A drone's propeller motor turns on two ball bearings, and this shaft joins its rotating bell to them.

Heights in mm from the lower bearing's underside:
- Bearings 6001, 12 mm bore, at 0 to 8 and 20 to 28. The shaft slides through them.
- The bell's bore, 11.98 mm, runs from 30 to 38. It must not slip or tilt.
- On top of the bell sits the propeller's hub, which needs centring in its 18 mm bore.
- Below the lower bearing there is a clear space 24 mm across and 6 deep. It is a recess in the motor's controller; with the controller off, it is open to the sides.
- The propeller pulls the bell upward with 150 N, and that has to reach the lower bearing's inner ring. Torque goes from bell to hub directly.
- Up to 4,800 rpm, outdoors.
- Bell and shaft go in together from above, and come out for new bearings.
- 960 a year.

The shaft is a stepped round part that needs true running, so it is turned from 303 stainless bar and then ground on its two working diameters. 303 cuts freely and stands the weather.

The journal is 11.99 mm, which slides through the bearings. Above it the seat grows to 12.01 mm, a 0.03 mm press in the bell.

The head lets the shaft into the bell only from above, so the journal has to pass the bell's bore first, and it is 0.01 mm too big to slide through. Forced through cold, it could be scored. The aluminium bell must therefore be warmed by 60 K before the shaft goes in: its bore then grows by 12 × 0.000023 × 60 = 0.017 mm, and the journal passes freely.

The press need not hold the thrust. A head 3 mm thick lies on top of the bell, so the bell pushes up against a shoulder. The same head, at 17.95 mm, centres the propeller's hub.

At the other end a groove of 10 mm diameter takes a snap-on clip directly under the lower bearing. The clip passes the pull to the inner ring and comes off sideways for service, once the controller is off. The groove sees 150 N / 78.5 mm² = 1.9 MPa. The shaft ends 4 mm below the bearing, inside the clear space.

The model, in CadQuery:

```python
"""Motor shaft, upright; z = 0 lies 8 mm below the lower bearing's underside."""

import cadquery as cq

POD_DECK = 8
POST_TOP = 38
BELL_TOP = 46
SHAFT_D = 12.01
JOURNAL_D = 11.99
SHAFT_HEAD_D = 17.95
CLIP_GROOVE = 10
CLIP_T = 1.2
SHAFT_PROFILE = [(0, 4), (5.4, 4), (JOURNAL_D / 2, 5), (JOURNAL_D / 2, POST_TOP - 1), (SHAFT_D / 2, POST_TOP), (SHAFT_D / 2, BELL_TOP),
                 (SHAFT_HEAD_D / 2, BELL_TOP), (SHAFT_HEAD_D / 2, BELL_TOP + 3), (0, BELL_TOP + 3)]

shaft = cq.Workplane("XZ").polyline(SHAFT_PROFILE).close().revolve(360, (0, 0, 0), (0, 1, 0))

# DIN 6799 groove
groove = (
    cq.Workplane("XY", origin=(0, 0, POD_DECK - CLIP_T - 0.1))
    .circle(7)
    .circle(CLIP_GROOVE / 2)
    .extrude(CLIP_T + 0.1)
)

result = shaft.cut(groove)
```
